- Job: on a robot's display stand, one stands at each end of the drum-shaped body and carries two clamping jaws that hold the body down. The body's weight rests elsewhere.
- Datum: the body's level axis and its middle.
- Body: its end face is 80 mm across, 82 mm from the middle, with a 45° cone widening inward. It is lowered in from above.
- Strut: a vertical face 78 mm from the middle, 36 mm wide, from 47 to 58 mm below the axis, with two M3 threads at ±14 mm, 53.5 mm below the axis.
- Jaws: they sit 7 mm below the axis. Their M3 screws come down at ±45.5 mm, 81 mm from the middle.
- A leg sweeps past 97 mm from the middle.
- Load: when the exhibit is lifted by its body, each jaw pulls up with about 5 N and pushes outward and endwise with about 25 N.
- Indoors, on show. Two a year.

The body has to drop in, so the plate has a half-round mouth of 40 mm radius, centred on its top edge and open at full width. A 4.5 mm bevel on the inner side follows the cone. It clears the cone by about 1 mm at the top edge and by more below, so no weight comes onto this part.

I mill it from 6061 plate, 100 × 51 × 6 mm. The thickness comes from the jaws' M3 threads, which run down into the edge with 1.5 mm of metal on each side.

Under the mouth 6.5 mm of height keeps its full thickness. A jaw's outward push of 25 N, up to 62 mm higher, bends it with 1.55 N m, or 37 MPa, which is low for 6061.

The strut's screws are countersunk from outside, so that nothing stands out toward the leg. Two more countersunk holes lie at ±39 mm.

The model, in build123d:

```python
"""Cradle. The body's axis runs along y at z = 326, with its middle at y = 0; z = 0 is the foot of the stand."""

from collections import namedtuple
from functools import cache
from build123d import *

SHELL_R = 80
BAND = 42
END_Z = 82
END_R = SHELL_R - (END_Z - BAND)  # 45 degree cone
CRADLE_HALF, CRADLE_T, CRADLE_Y, CRADLE_BOTTOM, CRADLE_TOP = 50, 6, 78, 268, 319
CRADLE_BEVEL = 4.5  # room for the cone
STAND_SCREW_X = 14
CRADLE_SCREW_Z = 272.5
SPARE_HOLE = (39, 279)
JAW_SCREW_X = 45.5
PITCH = {1.6: 0.35, 2: 0.4, 2.5: 0.45, 3: 0.5, 6: 1}
CLEARANCE = {2: 2.2, 2.5: 2.7, 3: 3.4, 6: 6.6}
SUNK_HEAD = 2.24  # ISO 10642, times the thread
DRILL_POINT = 0.3  # times the drill
DOWN = (0, 0, -1)
HANGING = (Align.CENTER, Align.CENTER, Align.MAX)
Drilling = namedtuple("Drilling", "spots d depth tap tap_depth countersink ream pitch", defaults=(0, 0, 0, 0, 0))  # spots: (mouth, direction)


def tapped(spots, size, thread, depth=None):
    return Drilling(spots, round(size - PITCH[size], 2), depth or thread + 2 * PITCH[size], size, thread)


def sunk(spots, size, depth):
    return Drilling(spots, CLEARANCE[size], depth, countersink=round(SUNK_HEAD * size, 2))


def mouth(spot):
    """The place of a screw in that hole: z points out of it."""
    return Location(Plane(origin=spot[0], z_dir=-Vector(spot[1])))


STAND_XS = (-STAND_SCREW_X, STAND_SCREW_X)
CRADLE_HOLES = sunk([((x, CRADLE_Y + CRADLE_T, z), (0, -1, 0)) for x, z in (
    *((x, CRADLE_SCREW_Z) for x in STAND_XS), SPARE_HOLE, (-SPARE_HOLE[0], SPARE_HOLE[1]))], 3, CRADLE_T + 0.5)
CRADLE_TOP_HOLES = tapped([((x, CRADLE_Y + CRADLE_T / 2, CRADLE_TOP), DOWN) for x in (-JAW_SCREW_X, JAW_SCREW_X)], 3, 7.5)


def drilled(*drillings):
    """Cuts holes, with their drill points, threads and countersinks."""
    for hole in drillings:
        r = (hole.ream or hole.d) / 2
        with Locations(*[mouth(spot) for spot in hole.spots]):
            Cylinder(r, hole.depth, align=HANGING, mode=Mode.SUBTRACT)
            with Locations((0, 0, -hole.depth)):
                Cone(0, r, DRILL_POINT * hole.d, align=HANGING, mode=Mode.SUBTRACT)
            if hole.tap:
                Cylinder(hole.tap / 2, hole.tap_depth, align=HANGING, mode=Mode.SUBTRACT)
            if hole.countersink:
                Cone(r / 2, hole.countersink / 2, (hole.countersink - r) / 2, align=HANGING, mode=Mode.SUBTRACT)


def across(y):
    """The plane at y, drawn in (x, z); its normal points to -y."""
    return Plane.XZ.offset(-y)


@cache
def cradle_outline():
    with BuildSketch() as outline:
        with Locations((0, CRADLE_BOTTOM)):
            Rectangle(2 * CRADLE_HALF, CRADLE_TOP - CRADLE_BOTTOM, align=(Align.CENTER, Align.MIN))
        with Locations((0, CRADLE_TOP)):
            Circle(END_R, mode=Mode.SUBTRACT)
    return outline.sketch


@cache
def make_cradle():
    outline = cradle_outline()
    with BuildPart() as cradle:
        extrude(across(CRADLE_Y + CRADLE_T) * outline, CRADLE_T)
        chamfer(cradle.edges().filter_by(GeomType.CIRCLE).sort_by(Axis.Y)[0], CRADLE_BEVEL)
        drilled(CRADLE_HOLES, CRADLE_TOP_HOLES)
    return cradle.part


result = make_cradle()
```
